A pneumatic gripper has two sliding jaws, each carrying a finger. Design the jaw; both are the same, so we need 900 a year.

Use the piston's axis as x = 0 and the body's rear end as z = 0. The aluminium body has a channel 12 mm wide from z = 32 up to its top at 66. Grooves 2 mm high and 18 mm across start at z = 52, 56.5 and 61. A wedge 9.5 mm thick moves 7 mm along z. Gripper open, its 6 mm thick arm leans outward at 35° from (1.5, 32.5) and is 25 mm long; it should move the jaw 4.9 mm. Between this arm and the other jaw's, the wedge is solid up to z = 39.5.

In that position the finger's foot covers x = 5.4 to 32.4 at z = 67.5. Its M3 screws are at x = 9.9 and 28.4 and reach 5 mm down; its 3 mm pins are at 14.4 and 23.9 and reach 3 mm down. The wedge gives up to 264 N, and the finger grips about 70 mm above it. Grease, with fine swarf about.

The long finger is the hard part. 264 N at 70 mm tips the jaw with 18 N m, and over its 27 mm length that presses about 1 kN on each end of the guide. Three ribs on each side share this, each reaching 2.75 mm into its groove, so the pressure on the aluminium peaks at only about 10 MPa.

The ribs are 1.9 mm high in 2 mm grooves, and the body is 11.9 mm wide in the 12 mm channel: 0.05 mm of play per face for the grease.

A slot 6.1 mm wide, leaning at 35°, takes the wedge's arm, so the same slot closes the jaw and opens it. It is open at the bottom and long enough for the 8.5 mm that the arm slides in it. About 6 mm of steel remains above it under the finger's foot.

The jaw is milled from tempered 42CrMo4, which needs no hardening afterwards that could warp the ribs, and is blackened.

The model, in build123d:

```python
"""Jaw."""

import math
from dataclasses import dataclass
from functools import cache
from build123d import *

DOWEL_PLAY = 0.02  # in the part that comes off its dowels
PITCH = {2.5: 0.45, 3: 0.5, 4: 0.7, 5: 0.8, 6: 1, 8: 1.25}


def facing(way, at):
    """The plane that looks along an axis, at that coordinate."""
    normal = Vector(*(int(way[0] + "1") * (way[1] == axis) for axis in "XYZ"))
    across = {"+X": (0, 1, 0), "-X": (0, -1, 0), "+Y": (-1, 0, 0)}.get(way, (1, 0, 0))
    return Plane(normal * (at * int(way[0] + "1")), x_dir=across, z_dir=normal)


def outline(points, plane=Plane.XY, radius=0):
    """A face through the points; a third number, or radius, rounds that corner."""
    with BuildSketch(plane, mode=Mode.PRIVATE) as sketch:
        Polygon(*[p[:2] for p in points], align=None)
        for x, y, *own in points:
            if own or radius:
                fillet(sketch.vertices().sort_by_distance((x, y, 0))[0], own[0] if own else radius)
    return sketch.sketch


def lathe(points, plane=Plane.XY, mode=Mode.ADD):
    """Revolves a half section of (diameter, height) about the plane's normal."""
    half = outline([(d / 2, *rest) for d, *rest in points], Plane(plane.origin, x_dir=plane.x_dir, z_dir=-plane.y_dir))
    return revolve(half, Axis(plane.origin, plane.z_dir), mode=mode)


def block(xs, ys, zs):
    return Solid.make_box(*(abs(b - a) for a, b in (xs, ys, zs)), Plane((min(xs), min(ys), min(zs))))


def prism(points, low, high, plane=Plane.XY, radius=0, mode=Mode.ADD):
    return extrude(outline(points, plane.offset(low), radius), high - low, dir=plane.z_dir, mode=mode)


def remove(*solids):
    add(list(solids), mode=Mode.SUBTRACT)


@dataclass
class Holes:
    """Like holes that go down from a plane. A thread is drawn plain, with its drilled end below it."""
    plane: Plane
    spots: list
    d: float
    depth: float
    kind: str = "plain"  # plain, tapped, reamed or flat
    through: bool = False
    above: float = 0  # metal that stands over the plane
    sink: float = 0  # diameter of a countersink
    fine: float = 0  # a fine pitch

    @property
    def pitch(self):
        return self.fine or PITCH[self.d]

    @property
    def drill(self):
        return self.d - self.pitch if self.kind == "tapped" else self.d - 0.2 * (self.kind == "reamed")

    @property
    def drill_depth(self):
        return self.depth + (0 if self.through else 2 * self.pitch if self.kind == "tapped" else 0.5 * (self.kind == "reamed"))

    def seats(self, depth=0):
        """Where the screws sit."""
        return [self.plane.location * Pos(x, y, -depth) for x, y in self.spots]

    def reversed(self):
        """The same through holes, from their other end."""
        plane = Plane(self.plane.offset(-self.depth).origin, x_dir=self.plane.x_dir, z_dir=-self.plane.z_dir)
        return Holes(plane, [(x, -y) for x, y in self.spots], self.d, self.depth, through=True)

    def solids(self):
        mouth = [(self.sink, 0), (self.d, (self.d - self.sink) / 2)] if self.sink else [(self.d, self.above)]
        points = [(0, self.above), *mouth, (self.d, -self.depth)]
        if self.drill_depth > self.depth:
            points += [(self.drill, -self.depth), (self.drill, -self.drill_depth)]
        points.append((0, -self.drill_depth - (0 if self.through or self.kind == "flat" else 0.3 * self.drill)))
        with BuildPart(mode=Mode.PRIVATE) as hole:
            lathe(points)
        return [hole.part.solid().moved(seat) for seat in self.seats()]


def drill(*tables):
    for holes in tables:
        remove(*holes.solids())


GRIPPER_BODY = (64, 36, 66)
PISTON_STROKE = 7
WEDGE_ANGLE = 35
JAW_STROKE = PISTON_STROKE * math.tan(math.radians(WEDGE_ANGLE))
CHANNEL = (12, 32)  # its width, and where it starts
RIB_SPAN = 17.5
RIB = 2
RIB_PLACES = (52, 56.5, 61)
SLIDE_PLAY = 0.05  # jaws and wedge run in molybdenum grease
WEDGE_TOP = CHANNEL[1] + 0.5
WEDGE_ARM = (1.5, 22, 6)  # where each arm starts, its length less half its thickness, and its thickness
JAW_LENGTH = 27
JAW_INNER = 0.5 + JAW_STROKE
JAW_Z = (WEDGE_TOP + 9, GRIPPER_BODY[2] + 1.5)
FINGER_SCREWS = [(JAW_INNER + x, 0) for x in (4.5, 23)]
FINGER_DOWELS = [(JAW_INNER + x, 0) for x in (9, 18.5)]
FINGER_DOWEL = (3, 6)


def along_arm(run, aside):
    """A point of the wedge's right arm: so far along it, and so far toward its outer flank."""
    s, c = math.sin(math.radians(WEDGE_ANGLE)), math.cos(math.radians(WEDGE_ANGLE))
    return WEDGE_ARM[0] + run * s + aside * c, WEDGE_TOP + run * c - aside * s


def flank_at(z, aside):
    """The point of that flank at a height."""
    return along_arm((z - WEDGE_TOP + aside * math.sin(math.radians(WEDGE_ANGLE))) / math.cos(math.radians(WEDGE_ANGLE)), aside)


def jaw_outline():
    half = WEDGE_ARM[2] / 2 + SLIDE_PLAY
    end = WEDGE_ARM[1] + half + PISTON_STROKE / math.cos(math.radians(WEDGE_ANGLE)) + 0.5
    hook = WEDGE_TOP + 7.5 + PISTON_STROKE
    return [(JAW_INNER, JAW_Z[1]), (JAW_INNER, hook), flank_at(hook, -half), (*along_arm(end, -half), 2.3), (*along_arm(end, half), 2.3),
            flank_at(JAW_Z[0] + 1, half), (flank_at(JAW_Z[0] + 1, half)[0], JAW_Z[0]), (JAW_INNER + JAW_LENGTH, JAW_Z[0]), (JAW_INNER + JAW_LENGTH, JAW_Z[1])]


JAW_HOLES = [Holes(Plane.XY.offset(JAW_Z[1]), FINGER_SCREWS, 3, 5.8, "tapped"),
             Holes(Plane.XY.offset(JAW_Z[1]), FINGER_DOWELS, FINGER_DOWEL[0] + DOWEL_PLAY, FINGER_DOWEL[1] / 2 + 0.2, "reamed")]


@cache
def make_jaw():
    edges = [JAW_Z[0] - 1, *(z + side for z in RIB_PLACES for side in (SLIDE_PLAY, RIB - SLIDE_PLAY)), JAW_Z[1] + 1]
    with BuildPart() as jaw:
        prism(jaw_outline(), -RIB_SPAN / 2, RIB_SPAN / 2, facing("-Y", 0))
        for side in (-1, 1):  # three guide ribs stay on each side
            remove(*(block((0, 60), (side * (CHANNEL[0] / 2 - SLIDE_PLAY), side * RIB_SPAN), pair) for pair in zip(edges[::2], edges[1::2])))
        drill(*JAW_HOLES)
    return jaw.part


result = make_jaw()
```
